- A sink bottom grid stands on four of these. They keep its steel off the bowl's floor.
- Each goes on a leg: 3 mm round wire bent in one upright plane into a narrow V. The flanks lean 8° from the upright, and the tip has a centre-line radius of 4.5 mm.
- Datum: the sink floor. The tip's underside is 4.5 mm above it, and the wire's level run on both sides of the leg has its centre line at 25 mm.
- Load: up to 100 N straight down, plus sideways pushes.
- It must stay on when the grid is lifted and washed, and come off with a firm pull by hand. It mustn't turn on the leg.
- Boiling water, cooking fat, detergents and food contact. No water may stay inside.
- 200,000 a year.

Holding on, letting go and draining all depend on the pocket. I mould the foot in food-grade nitrile of 80 Shore A, which hardly swells in fat.

The slot is 4.5 mm wide at the rim and narrows to a throat of 1.5 mm. The 3 mm wire spreads the cheeks, drops into a round seat of 2.7 mm that grips it, and the cheeks close above the tip, inside the V. Load only pushes the foot further on, and the flat V stops it from turning. I estimate a wet pull-off of 15 N, still to be tested.

A drain of 5.5 x 3.5 mm runs through the sole and leaves 1.25 mm open on each side of the wire. A gutter, 3 mm wide and 2 mm high, leads out at one end. The wire's very tip bridges the drain, so the rubber before and behind it carries the load.

The body tapers from 20 x 12 mm at the rim to 14 x 8.5 mm at the sole, measured before both edges are rounded, which lets it leave an injection mould.

The part in FreeCAD (millimetres):

```python
"""Foot. A tapered boot that snaps over a leg; the flat loop keeps it from turning, and water runs through it."""

from math import cos, radians, sin, tan
import FreeCAD as App
import Part
from FreeCAD import Vector

WIRE_D = 3  # mesh
BEND_R = 4.5  # every bend of the mesh
LEG_DEPTH = 19
LEG_FLARE = 8  # of each flank from the upright
FOOT_H = 24
FOOT_W, FOOT_L, FOOT_R = 12, 20, 4.5  # at the rim
SOLE_W, SOLE_L, SOLE_R = 8.5, 14, 2.5
FOOT_EDGE_R = 1.2
FOOT_MOUTH = 4.5  # between the cheeks, at the rim
FOOT_NOTCH = FOOT_EDGE_R  # the slot runs out through both ends, down to the parting line
SOLE_T = 4.5  # from the sole to the leg's tip
FOOT_SEAT = 2.7  # grips the leg
FOOT_THROAT = 1.5  # the cheeks close to this inside the leg's loop
THROAT_Z = 10  # where the lead-in ends
DRAIN_W, DRAIN_L, DRAIN_R = 5.5, 3.5, 0.8  # down both sides of the leg's tip and through the sole
GUTTER_W, GUTTER_H = 3, 2  # under the sole, from the drain out through one end
CROSS_Z = SOLE_T + WIRE_D / 2 + LEG_DEPTH


def rounded_rect(width, length, radius, z=0):
    """A centred rectangle with rounded corners."""
    x, y = width / 2 - radius, length / 2 - radius
    centres = [Vector(x, y, z), Vector(-x, y, z), Vector(-x, -y, z), Vector(x, -y, z)]
    arcs = [
        Part.makeCircle(radius, centre, Vector(0, 0, 1), 90 * n, 90 * n + 90)
        for n, centre in enumerate(centres)
    ]
    edges = []
    for n in range(4):
        edges.append(Part.makeLine(arcs[n - 1].Vertexes[-1].Point, arcs[n].Vertexes[0].Point))
        edges.append(arcs[n])
    return Part.Wire(edges)


def foot_pocket():
    """A round seat for the leg, and inside its loop a slot that narrows from mouth to throat."""
    flare = radians(LEG_FLARE)
    half = (LEG_DEPTH - BEND_R + BEND_R / sin(flare)) * tan(flare)
    dy, dz = BEND_R * cos(flare), BEND_R * sin(flare)

    # where the flanks run into the bends, and the shoulders into the straight ends
    tip_z = CROSS_Z - LEG_DEPTH + BEND_R - dz
    end_y = half + BEND_R * tan(radians(90 - LEG_FLARE) / 2)
    shoulder_y, shoulder_z = end_y - dy, CROSS_Z - BEND_R + dz

    # halfway round the shoulders
    turn = radians(90 + LEG_FLARE) / 2
    mid_y, mid_z = end_y - BEND_R * cos(turn), CROSS_Z - BEND_R + BEND_R * sin(turn)

    tip_start, tip_end = Vector(0, -dy, tip_z), Vector(0, dy, tip_z)
    tip = Part.Arc(tip_start, Vector(0, 0, CROSS_Z - LEG_DEPTH), tip_end).toShape()
    left_end, right_end = Vector(0, -end_y, CROSS_Z), Vector(0, end_y, CROSS_Z)
    left_shoulder = Vector(0, -shoulder_y, shoulder_z)
    right_shoulder = Vector(0, shoulder_y, shoulder_z)
    path = Part.Wire([
        Part.makeLine(Vector(0, -FOOT_L, CROSS_Z), left_end),
        Part.Arc(left_end, Vector(0, -mid_y, mid_z), left_shoulder).toShape(),
        Part.makeLine(left_shoulder, tip_start),
        tip,
        Part.makeLine(tip_end, right_shoulder),
        Part.Arc(right_shoulder, Vector(0, mid_y, mid_z), right_end).toShape(),
        Part.makeLine(right_end, Vector(0, FOOT_L, CROSS_Z)),
    ])
    profile = Part.makeCircle(FOOT_SEAT / 2, Vector(0, -FOOT_L, CROSS_Z), Vector(0, 1, 0))
    seat = path.makePipeShell([Part.Wire([profile])], True, False)

    cheek = [(FOOT_THROAT / 2, 0), (FOOT_THROAT / 2, THROAT_Z), (FOOT_MOUTH / 2, FOOT_H)]
    outline = cheek + [(-x, z) for x, z in cheek[::-1]] + cheek[:1]
    cheeks = Part.Face(Part.makePolygon([Vector(x, -FOOT_L, z) for x, z in outline]))
    cheeks = cheeks.extrude(Vector(0, 2 * FOOT_L, 0))

    notch = Part.makeBox(
        2 * FOOT_MOUTH, FOOT_L, 2 * FOOT_NOTCH,
        Vector(-FOOT_MOUTH, -FOOT_L / 2, FOOT_H - FOOT_NOTCH),
    )

    flanks = Part.makePolygon(
        [tip_end, Vector(0, half, CROSS_Z), Vector(0, -half, CROSS_Z), tip_start]
    )
    loop = Part.Face(Part.Wire([tip] + flanks.Edges))
    loop = loop.translated(Vector(-FOOT_MOUTH, 0, 0)).extrude(Vector(2 * FOOT_MOUTH, 0, 0))
    return loop.fuse(notch).common(cheeks).fuse(seat)


pocket = foot_pocket()
drain = Part.Face(rounded_rect(DRAIN_W, DRAIN_L, DRAIN_R)).extrude(Vector(0, 0, FOOT_H))

gutter_x, gutter_z = GUTTER_W / 2, GUTTER_H - GUTTER_W / 2
gutter_left, gutter_right = Vector(-gutter_x, 0, gutter_z), Vector(gutter_x, 0, gutter_z)
gutter_roof = Part.Arc(gutter_left, Vector(0, 0, GUTTER_H), gutter_right).toShape()
gutter_sides = Part.makePolygon([
    gutter_right,
    Vector(gutter_x, 0, -GUTTER_H),
    Vector(-gutter_x, 0, -GUTTER_H),
    gutter_left,
])
gutter = Part.Face(Part.Wire([gutter_roof] + gutter_sides.Edges)).extrude(Vector(0, SOLE_L, 0))

foot = Part.makeLoft(
    [
        rounded_rect(SOLE_W, SOLE_L, SOLE_R),
        rounded_rect(FOOT_W, FOOT_L, FOOT_R, FOOT_H),
    ],
    True,
)
# the edges round the sole and the rim
level_edges = [e for e in foot.Edges if abs(e.Vertexes[0].Z - e.Vertexes[-1].Z) < 1e-6]
foot = foot.makeFillet(FOOT_EDGE_R, level_edges)
foot = foot.cut(pocket).cut(drain).cut(gutter).removeSplitter()

result = foot
Part.show(result)
```
